- Links the first two planetary stages of a conveyor drum's gearbox: four first-stage planets drive it round, and it drives four second-stage planets.
- Datum: the end plane of the first planets. They turn on hardened pins, 6 × 16 mm, on a 60 mm circle, and need 8 mm of each pin free.
- Second planets: acetal, 20 teeth, module 1.5, 20°, 12 mm wide, centred 30 mm from the axis. Their collars run on a flat face 10 mm past the datum. Their teeth thicken by 0.5° away from it.
- The next carrier begins 23.4 mm past the datum.
- A still 20 mm shaft passes through and may bow 0.21 mm. The ring gear around measures 87 mm over its tooth tips. Only the planets centre this part.
- 325 rpm; torque 3.1 Nm, and 7.7 Nm at stall.
- Oil, 80 °C.
- 20,000 a year.

Two jobs meet here, holding four pins and driving the next stage, so I mould plate and sun gear in one piece round the steel pins. That leaves no joint between plate and gear to carry the torque. Glass-filled polyamide is stiff and runs well against acetal planets.

The sun has 20 teeth over 13 mm. Each loaded tooth carries 3.1 Nm/(0.015 m × 4) = 52 N, or 52/(12 × 1.5 × 0.32) = 9 MPa, and about 22 at stall. The teeth thin by 0.5° away from the plate, as the planets' teeth thicken.

The bore is 20.5 mm at its narrowest. That leaves 0.25 mm round the shaft, more than its bow, and about 3 mm of wall under the teeth.

Each pin sits 8 mm deep, half its length: 6 mm in a boss with about 3.5 mm of wall, and 2 mm in the plate. A ring rib ties the bosses together and stays 1 mm back from the planets. The plate is 4 mm thick and 80 mm across, well inside the ring gear. The end of the sun stops 0.4 mm short of the next carrier.

The model, in build123d:

```python
"""Carrier."""

from math import acos, cos, degrees, pi, radians, sin, tan
from build123d import *

SHELL_L = 340
RIM_L = 11
HUB_L = 26
CAST_DRAFT, DRAFT = 2, 0.6
WIDTH = SHELL_L + 2 * RIM_L
NECK_L = 18
MODULE, TEETH, PLANETS, PLANET_ANGLE = 1.5, 20, 4, 45
FACES = 8, 12, 30  # wider from stage to stage, as the torque grows
AXLES = (6, 16), (6, 20), (8, 45)  # ISO 8734 hardened pins on which the planets turn
PRESSURE_ANGLE, BACKLASH, GEAR_DRAFT = 20, 0.25, 0.5
END_PLAY = 0.4
COLLAR = 1
PLATE_D, PLATE_T, CARRIER_T, BOSS_WALL = 80, 4, 10, 3.5
ANCHOR_T = 6.5
SUN_BORE = 20.5
STAGES, RING_TEETH = len(FACES), 3 * TEETH
ORBIT = MODULE * TEETH
STAGE_L = [COLLAR + face + END_PLAY for face in FACES]
ANCHOR_AT = WIDTH - HUB_L - 2 - NECK_L - ANCHOR_T
STAGE_AT = [ANCHOR_AT - sum(STAGE_L[k:]) - (STAGES - 1 - k) * CARRIER_T for k in range(STAGES)]
UP = (Align.CENTER, Align.CENTER, Align.MIN)


def polar(r, angle):
    return r * cos(radians(angle)), r * sin(radians(angle))


def lean(depth, angle=DRAFT):
    return depth * tan(radians(angle))


def around(count, first=0):
    return [first + 360 * k / count for k in range(count)]


def half_section(*points):
    """The (radius, z) outline of a round piece."""
    with BuildSketch(Plane.XZ) as section:
        Polygon(*points, align=None)
    return section.sketch


def gear_outline(teeth, grown):
    """Involute teeth, the first on +x, grown all round by so much; for the ring gear these are its gaps."""
    ring = teeth == RING_TEETH
    addendum, dedendum, thinning = (1.15, 0.7, -BACKLASH / 2) if ring else (0.9, 1.2, BACKLASH / 2)
    pitch_r = MODULE * teeth / 2
    base_r = pitch_r * cos(radians(PRESSURE_ANGLE))
    tip_r, root_r = pitch_r + addendum * MODULE + grown, pitch_r - dedendum * MODULE + grown
    foot_r = root_r if ring else base_r

    def involute(r):
        return tan(acos(base_r / r)) - acos(base_r / r)

    half = (pi * MODULE / 2 - thinning) / (2 * pitch_r) + involute(pitch_r) + grown / base_r
    flank = [(r, degrees(half - involute(r))) for r in (foot_r, (foot_r + tip_r) / 2, tip_r)]
    step = 360 / teeth
    rising, falling = [polar(r, -t) for r, t in flank], [polar(r, t) for r, t in reversed(flank)]
    with BuildLine() as tooth:
        ThreePointArc(*rising)
        ThreePointArc(rising[-1], (tip_r, 0), falling[0])
        ThreePointArc(*falling)
        ThreePointArc(falling[-1], polar(root_r, step / 2), polar(foot_r, step - flank[0][1]))
    return Face(Wire([edge.rotate(Axis.Z, a) for a in around(teeth) for edge in tooth.edges()]))


def swell(station):
    """The ring gear's draft widens its gaps toward the output. The planets' teeth thicken with them and the suns' thin, so all flanks bear over the whole face."""
    return lean(station - STAGE_AT[-1], GEAR_DRAFT)


def gear_body(teeth, station, length, way=1):
    """Drafted teeth that begin at this station; way is -1 for a sun."""
    with BuildPart() as body:
        for z in 0, length:
            with BuildSketch(Plane.XY.offset(z)):
                add(gear_outline(teeth, way * swell(station + z)))
        loft(ruled=True)
    return body.part


stage = 0

(d, pin), sun, front = AXLES[stage], COLLAR + FACES[stage + 1], CARRIER_T - PLATE_T
with BuildPart() as carrier:
    revolve(half_section((0, front), (PLATE_D / 2, front), (PLATE_D / 2 - 0.2, CARRIER_T), (0, CARRIER_T)), Axis.Z)
    revolve(half_section((ORBIT - 1.5, front), (ORBIT - 1.2, 1), (ORBIT + 1.2, 1), (ORBIT + 1.5, front)), Axis.Z)
    with PolarLocations(ORBIT, PLANETS, PLANET_ANGLE):
        Cone(d / 2 + BOSS_WALL - lean(front, CAST_DRAFT), d / 2 + BOSS_WALL, front, align=UP)
        Cylinder(d / 2, pin - FACES[stage], align=UP, mode=Mode.SUBTRACT)
    with Locations((0, 0, CARRIER_T)):
        add(gear_body(TEETH, STAGE_AT[stage + 1], sun, -1))
    Cone(SUN_BORE / 2 + lean(CARRIER_T + sun), SUN_BORE / 2, CARRIER_T + sun, align=UP, mode=Mode.SUBTRACT)

result = carrier.part
```
